Six fans stand in a row across a 1U server and need something to hang on that also keeps their air from running back. Measure x from the chassis's middle, y from the ears' front face and z from the underside.

The fans are 40 mm square and weigh 85 g each. Their centres are at x = -150 to 70, 44 apart, at z = 21.7. Their outlet faces lie at y = 280, and 2 mm of squeezed foam comes behind them. The foam is one sheet, glued over the wall's whole front from side wall to side wall and from floor to cover, with an opening for each fan and, at each cable bundle, three slots 5 mm wide that run 18 mm down from the cover. Rubber mounts on a 32 mm square need 3.4 mm holes in 1 mm material.

The side walls' inner faces are at x = ±216.6, the floor's top at z = 1 and the removable cover's underside at z = 42.4. The motherboard begins at y = 332. Cable bundles 24 mm wide cross at x = -194 and 125, above z = 25, and must be laid in from above. Yearly need: 4,000.

The mounts ask for 1 mm material, and galvanised sheet of that thickness is stiff enough once its edges are bent. At 4,000 a year it is turret punched and folded on a brake.

The ends turn back 15 mm along the side walls and three 18 mm feet turn back on the floor, all for flush rivets. Over the fans the top edge is bent back too, 0.1 mm under the cover, which stiffens the long edge and leaves little gap.

The air openings are 38 mm circles cut flat to 31 mm high. A full circle would reach z = 40.7, into the top flange's bend, which starts at 40.5. Twenty-four 3.4 mm holes take the rubber mounts.

Two notches, 26 mm wide and open at the top, let the cables drop in. That leaves 1 mm a side for an edge trim. Their lower corners are rounded to 3 mm. The sheet alone doesn't hold the air back: the notches are open, and so are 3.2 mm at each end above the side flanges and 2.6 mm under the cover beside the top flange. The foam sheet covers all of these but its own six cable slots. Cables as thin as 4 mm don't fill a 5 mm slot, so some air still runs back there. What the cables leave open must be plugged with strips of foam once they are laid in.

The model, in CadQuery:

```python
"""Fan wall."""

import cadquery as cq

WIDTH = 438
HEIGHT = 43.4
T = 1
BEND = 1
PLAY = 0.2
RELIEF, TAB = 1.2, 15  # slot beside a bend, length of a riveted flange
LID = HEIGHT - T  # underside of the covers
WALL = WIDTH / 2 - T - 2 * PLAY  # outside of the side walls
INSIDE = WALL - T
BETWEEN_BENDS = (T + BEND + RELIEF - INSIDE, INSIDE - T - BEND - RELIEF)
HOLE = 3.2
FAN_X = [-150 + 44 * i for i in range(6)]
FAN_Z = HEIGHT / 2
FAN_WALL = 282
FAN_HOLES = 32
LEAD_NOTCHES = (-194, 125)
NOTCH_W = 26
NOTCH_Z = 23.3
FAN_WALL_TOP = 39.8
FAN_OPENING = 31
SIDES = (-1, 1)

FAN_WALL_FEET = (*FAN_X[1::3], 170)
ISOLATORS = [(x + i * FAN_HOLES / 2, FAN_Z + k * FAN_HOLES / 2) for x in FAN_X for i in SIDES for k in SIDES]


def about(middle, size):
    return middle - size / 2, middle + size / 2


def block(x, y, z):
    """A box between two values on each axis."""
    size = [b - a for a, b in (x, y, z)]
    return cq.Workplane("XY").box(*size).translate(tuple(sum(v) / 2 for v in (x, y, z)))


def fold(plane, offset, heel, ends, length, r=BEND):
    """Sheet folded once, from its outer corner at the heel to the ends of both legs."""
    (u, v), (a, b) = heel, ends
    i = 1 if a > u else -1
    j = 1 if b > v else -1
    return (
        cq.Workplane(plane)
        .workplane(offset=offset)
        .moveTo(a, v)
        .lineTo(u + i * (T + r), v)
        .tangentArcPoint((u, v + j * (T + r)), relative=False)
        .lineTo(u, b)
        .lineTo(u + i * T, b)
        .lineTo(u + i * T, v + j * (T + r))
        .tangentArcPoint((u + i * (T + r), v + j * T), relative=False)
        .lineTo(a, v + j * T)
        .close()
        .extrude(length)
    )


mid, tip, top = FAN_WALL + T / 2, FAN_WALL + TAB, LID - 0.1

# Sheet with its side and top flanges
wall = block(BETWEEN_BENDS, about(mid, T), (T, FAN_WALL_TOP))
for s in SIDES:
    wall = wall.union(fold("XY", 3, (s * INSIDE, FAN_WALL), (0, tip), 18))
wall = wall.union(
    fold("YZ", FAN_X[0] - 24, (FAN_WALL, top), (tip - 5, top - 4), FAN_X[-1] - FAN_X[0] + 48, r=0.8)
)

# Feet
for foot in FAN_WALL_FEET:
    wall = wall.cut(block(about(foot, 18 + 2 * RELIEF), about(mid, T), (T, 3.5)))
    wall = wall.union(fold("YZ", foot - 9, (FAN_WALL, T), (tip, 4), 18))

# Fan openings, lead notches and isolator holes
front = cq.Workplane("XZ", origin=(0, mid, 0))
fans = (
    front.pushPoints([(x, FAN_Z) for x in FAN_X])
    .circle(19)
    .extrude(T, both=True)
    .intersect(front.center(0, FAN_Z).rect(WIDTH, FAN_OPENING).extrude(T, both=True))
)
notches = (
    cq.Workplane("XZ", origin=(0, mid, 0))
    .pushPoints([(x, NOTCH_Z + HEIGHT / 2) for x in LEAD_NOTCHES])
    .rect(NOTCH_W, HEIGHT)
    .extrude(T, both=True)
    .edges("|Y")
    .fillet(3)
)
isolators = (
    cq.Workplane("XZ", origin=(0, mid, 0))
    .pushPoints(ISOLATORS)
    .circle(3.4 / 2)
    .extrude(T, both=True)
)
wall = wall.cut(fans).cut(notches).cut(isolators)

# Rivet holes in the side flanges and the feet
side_rivets = (
    cq.Workplane("YZ")
    .center(FAN_WALL + 8, 12)
    .circle(HOLE / 2)
    .extrude(WIDTH / 2, both=True)
)
foot_rivets = (
    cq.Workplane("XY")
    .pushPoints([(x, FAN_WALL + 8) for x in FAN_WALL_FEET])
    .circle(HOLE / 2)
    .extrude(4)
)
wall = wall.cut(side_rivets).cut(foot_rivets)

result = wall
```
